Three clamping fingers along a tilting table are worked from one end, and this part joins them. Set x = 0 midway between the table's two end cheeks.

The cheeks stand from x = 355 to 367 on each side and hold bronze bushes of 10.05 mm bore. Beyond them at least 20 mm is free. Fingers with 10.02 mm bores sit at x = −293, 9 and 311, each gripped by a set screw at an angle chosen in fitting. A drive arm with the same bore sits at x = 336 and is held by a 3 mm cross pin. A collar with a set screw, just inside each cheek, keeps the part from sliding endwise.

The arm brings in up to 1.93 N m with an upward push of 80 N. If the load is shared evenly, each finger is pushed up with about 27 N. The motion is 20.5° to and fro at every change of work. Order quantity: 150 a year.

Bushes and bores fix the diameter at 10 mm, so what remains is stiffness and surface. I use ground C45 rod, sawn to 734 mm to end flush with the cheeks, and flash-chromed against wear in the bushes and against rust. Ground rod needs no turning.

Torsional stress is 16 × 1,930 / (π × 10³) = 9.8 MPa. The far finger lags by about 0.5°, or 0.2 mm at a nose 24 mm out.

Bending is the weak side. With all four loads on 710 mm between free supports, the shaft bows about 3 mm, at 71 MPa. With the fingers set in line, the outer two therefore do most of the holding. The shaft has no flats, so each finger can be set at any angle.

The only feature is a cross hole at x = 336, reamed to 2.98 mm so that the arm's pin is a press fit and has no backlash.

The model, in build123d:

```python
"""Clamp shaft."""

from build123d import *

UP = (0, 0, 1)
RIGHT = (1, 0, 0)
REAR = (0, 1, 0)
CUT = Mode.SUBTRACT
TABLE_X = -59
TABLE = (710, 140, 12)
CHEEK_T = 12
SHAFT_D = 10
LEVER_X = 277
PRESS_SEAT = {2.5: 2.48, 3: 2.98, 4: 3.98, 5: 4.97, 8: 7.97}
PIN_SEAT = PRESS_SEAT[3]


def pair(distance, middle=0):
    return (middle - distance / 2, middle + distance / 2)


HERE = Location()


def extent(size):
    """From and to: a single size lies about zero."""
    return tuple(sorted(size)) if isinstance(size, tuple) else pair(size)


def circles(diameter, centres=((0, 0),)):
    with BuildSketch() as sketch:
        with Locations(*[centre[:2] for centre in centres]):
            Circle(diameter / 2)
    return sketch.sketch


def prism(axis, sketch, along, mode=Mode.ADD, at=HERE):
    """Extrudes a sketch along x (drawn in y, z), y (drawn in x, z) or z (drawn in x, y)."""
    plane, way = {"x": (Plane.YZ, RIGHT), "y": (Plane.XZ, REAR), "z": (Plane.XY, UP)}[axis]
    start, end = extent(along)
    extrude(at * Pos(Vector(way) * start) * plane.location * sketch, end - start, dir=(at * Pos(way)).position - at.position, mode=mode)


with BuildPart() as shaft:
    prism("x", circles(SHAFT_D), TABLE[0] + 2 * CHEEK_T)
    prism("z", circles(PIN_SEAT, [(LEVER_X - TABLE_X, 0)]), 2 * SHAFT_D, CUT)

result = shaft.part
```
